Inside the wrist of a small arm, a 20 W servo motor drives a strain wave reducer in line. The two have different mounting faces, and this piece joins them. The motor's mounting face is the datum, z toward the reducer.

The motor has a 25 mm square frame, a 20 mm pilot 2.5 mm high, a 5 mm shaft, and two M2.5 screws on a 28 mm circle at 45° and 225°, coming from behind. The reducer's rear face lies at z = 5. It has a 28 mm bore and four M2.5 threads on a 34 mm circle at 0°, 90°, 180° and 270°. Its 12 mm hub turns on the shaft. Everything slides into a 40 mm bore in the wrist. The adapter carries the motor's 0.15 kg and its own torque, 0.2 N m at peak. 400 a year.

Two pilots on one axis make this a turned piece. The load is tiny, at 0.2 N m and 0.15 kg, so 6061 is strong enough and light at the end of the arm. It is turned in two chuckings, then drilled and tapped on the mill.

The disc is 39.5 mm across, so it slides into the 40 mm bore without fighting the reducer for centre. It is 5 mm thick, which the two faces dictate. A 27.96 mm spigot, 1.5 mm high, centres it in the reducer. The 20 mm bore takes the motor's pilot and leaves room round the hub.

The reducer's screws go in from the motor's side. At 17 mm radius their 4.5 mm heads stand beside the flats of the motor's frame, 12.5 mm from the axis, with 2.25 mm to spare. The motor's screws bite in M2.5 threads at the frame's corners.

The part in CadQuery (millimetres):

```python
"""J6 motor adapter."""

import cadquery as cq

SLIP = 0.04
CLEAR = {2.5: 2.9}

PILOT, PCD, SCREW, SCREWS = 20, 28, 2.5, 2
FLANGE, FLANGE_TOP = 39.5, 5
SPIGOT, TOP = 28 - SLIP, 6.5
RING_PCD, RING_SCREWS = 34, 4
EDGE = 0.3

# (radius, z) along the outside and back down the bore, with every open corner chamfered
outline = [
    (FLANGE / 2 - EDGE, 0),
    (FLANGE / 2, EDGE),
    (FLANGE / 2, FLANGE_TOP - EDGE),
    (FLANGE / 2 - EDGE, FLANGE_TOP),
    (SPIGOT / 2, FLANGE_TOP),
    (SPIGOT / 2, TOP - EDGE),
    (SPIGOT / 2 - EDGE, TOP),
    (PILOT / 2 + EDGE, TOP),
    (PILOT / 2, TOP - EDGE),
    (PILOT / 2, EDGE),
    (PILOT / 2 + EDGE, 0),
]
body = cq.Workplane("XZ").polyline(outline).close().revolve(360, (0, 0, 0), (0, 1, 0))

ring = (
    cq.Workplane("XY")
    .polarArray(RING_PCD / 2, 0, 360, RING_SCREWS)
    .circle(CLEAR[2.5] / 2)
    .extrude(FLANGE_TOP)
)
motor = (
    cq.Workplane("XY")
    .polarArray(PCD / 2, 45, 360, SCREWS)
    .circle(SCREW / 2)
    .extrude(TOP)
)

result = body.cut(ring).cut(motor)
```
